- The foot of a pneumatic lift cylinder needs a plate that joins its hinge to the cylinder's end cap.
- Datum: the cylinder's axis. The cap is aluminium, 180 mm square with 12 mm corners, and lies flat on the plate.
- Four M16 tie rods on a 140 mm square run through cap and plate, with their nuts underneath.
- Two hinge ears, 20 mm thick and 110 mm long at the foot, are welded to the underside. They stand 15 to 35 mm to each side of the axis.
- A valve with a 27 mm hexagon is screwed into the cap, 60 mm from the axis, square to the ears. It hangs down past the plate and must come out with the cylinder in place.
- Load: the cylinder pulls with up to 15.3 kN, at the relief valve's 0.8 MPa.
- Indoors, 200 a year.

The ears pull down in the middle and the nuts hold the plate up at its corners, so it works in bending. Half of 15.3 kN acts over the 35 mm from tie rods to ear: 268 N·m on 180 × 12 mm, or 62 MPa. An 8 mm plate would see 140 MPa, with welds beside it. I take 12 mm S235.

Everything on it is a flat outline with holes, so it is laser-cut, welded to the ears and painted. The outline copies the cap: 180 mm square with 12 mm corners. The tie rods get 17 mm holes.

The valve's hexagon is 31.2 mm over its corners. A 36 mm hole lets it pass with 2.4 mm to spare, and its edge still stays 7 mm from the ear, which leaves room for the weld.

CAD program (CadQuery, mm):

```python
"""Clevis plate."""

import cadquery as cq

CAP_SIZE = 180
CAP_CORNER = 12
TIE_SPACING = 140
CLEVIS_PLATE_T = 12
BREATHER_AT = (0, 60)
BREATHER_HOLE = 36
TIE_HOLE = 17


def cap_blank(thickness):
    return (
        cq.Workplane("XY")
        .box(CAP_SIZE, CAP_SIZE, thickness, centered=(True, True, False))
        .edges("|Z")
        .fillet(CAP_CORNER)
        .faces(">Z")
        .workplane(origin=(0, 0, thickness))
        .rarray(TIE_SPACING, TIE_SPACING, 2, 2)
        .hole(TIE_HOLE)
    )


plate = (
    cap_blank(CLEVIS_PLATE_T)
    .faces(">Z")
    .workplane(origin=(0, 0, CLEVIS_PLATE_T))
    .pushPoints([BREATHER_AT])
    .hole(BREATHER_HOLE)
)

result = plate
```
